Background: on a camera dolly's deck, a sheet hood covers the travel motor. It has a back, two sides and a roof. Its open front needs a wall that also carries the motor's servo drive.

Datum: deck surface, middle of the hood, front plane of the wall.
- Hood inside: 244.2 mm wide, 276.1 mm high. Its sides are held by M4 screws from outside, at heights of 40 and 235 mm, 17 mm behind the front.
- Under the roof a 3 mm foam tape is to be squeezed to 2 mm.
- Deck: two M5 screws from above, 100 mm left and 107 mm right of the middle, 17 mm behind the front.
- Servo drive: 230 V, with an earthed case, 104 x 180 x 55 mm, 1.4 kg, behind the wall, centred 36 mm right and 135 mm up. It has M4 threads on a 90 x 150 mm pattern.
- The hood comes off for service; the wall stays.
- Rain; 10 a year.

The wall must stand by itself when the hood is off, with the drive on it, and it needs an edge on every side to take screws or the seal. A tray folded from 1.9 mm 5052 sheet does both: 244.2 x 274.1 mm, with 26 mm flanges all round.

The lower flange stands on the deck, with two 6.2 mm holes for its screws. The side flanges fill the hood's width, so its screws pull the sides flat against them. They hold four M4 clinch nuts, because 1.9 mm of sheet would give under three turns of thread. The upper flange stops 2 mm below the roof and presses the foam tape. With 26 mm of depth, the screws at 17 mm stay clear of both the bend and the edge.

The wall needs an earth of its own. It carries a 230 V drive, and powder coat lies under every screw head, so without one a fault could leave the wall live. A 5.5 mm hole 60 mm left of the middle and 200 mm up, clear of the drive, takes an M5 screw from the front. On the inside the coat is masked round it, 12 mm across: there a toothed washer, a ring terminal and a nut hold a 2.5 mm² earth wire from the drive.

Four 4.5 mm holes take the drive's screws from the front; the drive is fitted before the wall goes onto the deck. The sheet is cut by laser, folded, tumbled and powder coated.

The model, in FreeCAD:

```python
"""Hood panel. The origin is the middle of the wall's front, 137.05 above the deck; seen from the front, x runs to the left, y up and z back into the hood."""

import FreeCAD as App
import Part
from FreeCAD import Vector

CLEAR = {3: 3.4, 4: 4.5, 5: 5.5, 6: 6.6, 8: 9.0, 10: 11.0}
SHEET, BEND_R, SEAM = 1.9, 2.0, 0.5  # all aluminium covers
BEND = SHEET + BEND_R
HOOD_X0 = -8
HOOD_X1 = 240
HOOD_H = 278
HOOD_FLANGE = 26
HOOD_W = HOOD_X1 - HOOD_X0
HOOD_SCREW_Y = 17
HOOD_SCREW_ZS = (40, 235)
HOOD_FOOT_XS = (-100, 107)
PANEL_SEAL_SET = 2
TRAVEL_DRIVE_AT, TRAVEL_DRIVE_HOLES = (36, 135), [(x, y) for x in (-45, 45) for y in (-75, 75)]  # on the hood's panel
X, Y, Z = Vector(1, 0, 0), Vector(0, 1, 0), Vector(0, 0, 1)


def block(x0, x1, y0, y1, z0, z1):
    return Part.makeBox(x1 - x0, y1 - y0, z1 - z0, Vector(x0, y0, z0))


def holes(places, d, depth):
    """Cylinders to cut, each from a point along a direction."""
    return [Part.makeCylinder(d / 2, depth, point, way) for point, way in places]


def rounded(wide, long, z0, z1, r):
    """A block centred on the z axis, with its two lower edges along y rounded."""
    body = block(-wide / 2, wide / 2, -long / 2, long / 2, z0, z1)
    edges = [e for e in body.Edges
             if abs(e.CenterOfMass.z - z0) < 0.01 and abs(e.CenterOfMass.y) < 0.01]
    return body.makeFillet(r, edges)


def strip(wide, long, high):
    """A sheet on z = 0, folded up at both sides, which runs along y."""
    outside = rounded(wide, long, 0, high, BEND)
    inside = rounded(wide - 2 * SHEET, long, SHEET, high, BEND_R)
    return outside.cut(inside)


def tray(wide, long, high):
    """A sheet on z = 0 with flanges folded up to the height given; the side flanges close the corners."""
    x0, x1, y0, y1 = -wide / 2, wide / 2, -long / 2, long / 2
    sides = strip(wide, long - 2 * BEND, high)
    ends = strip(long, wide - 2 * BEND, high).rotated(Vector(0, 0, 0), Z, 90)
    flanges = [
        block(x0, x0 + SHEET, y0, y1, BEND, high),
        block(x1 - SHEET, x1, y0, y1, BEND, high),
    ]
    for y in (y0, y1 - SHEET):
        flanges.append(block(x0 + SHEET + SEAM, x1 - SHEET - SEAM, y, y + SHEET, BEND, high))
    return sides.multiFuse([ends] + flanges).removeSplitter()


PANEL_W, PANEL_H = HOOD_W - 2 * SHEET, HOOD_H - SHEET - PANEL_SEAL_SET
PANEL_NUTS = [(Vector(s * (PANEL_W / 2 - SHEET), z - PANEL_H / 2, HOOD_SCREW_Y), X * s) for s in (-1, 1) for z in HOOD_SCREW_ZS]
PANEL_DRIVE = (-TRAVEL_DRIVE_AT[0], TRAVEL_DRIVE_AT[1] - PANEL_H / 2)
PANEL_EARTH_AT = (60, 200 - PANEL_H / 2)  # M5 earth screw; inside, a spot of 12 round it is masked from the coat

wall = tray(PANEL_W, PANEL_H, HOOD_FLANGE)
cuts = holes(PANEL_NUTS, 5.4, SHEET)
cuts += holes([(Vector(-x, -PANEL_H / 2, HOOD_SCREW_Y), Y) for x in HOOD_FOOT_XS], 6.2, SHEET)
cuts += holes([(Vector(x + PANEL_DRIVE[0], y + PANEL_DRIVE[1], 0), Z) for x, y in TRAVEL_DRIVE_HOLES], CLEAR[4], SHEET)
cuts += holes([(Vector(*PANEL_EARTH_AT, 0), Z)], CLEAR[5], SHEET)

result = wall.cut(cuts)
Part.show(result)
```
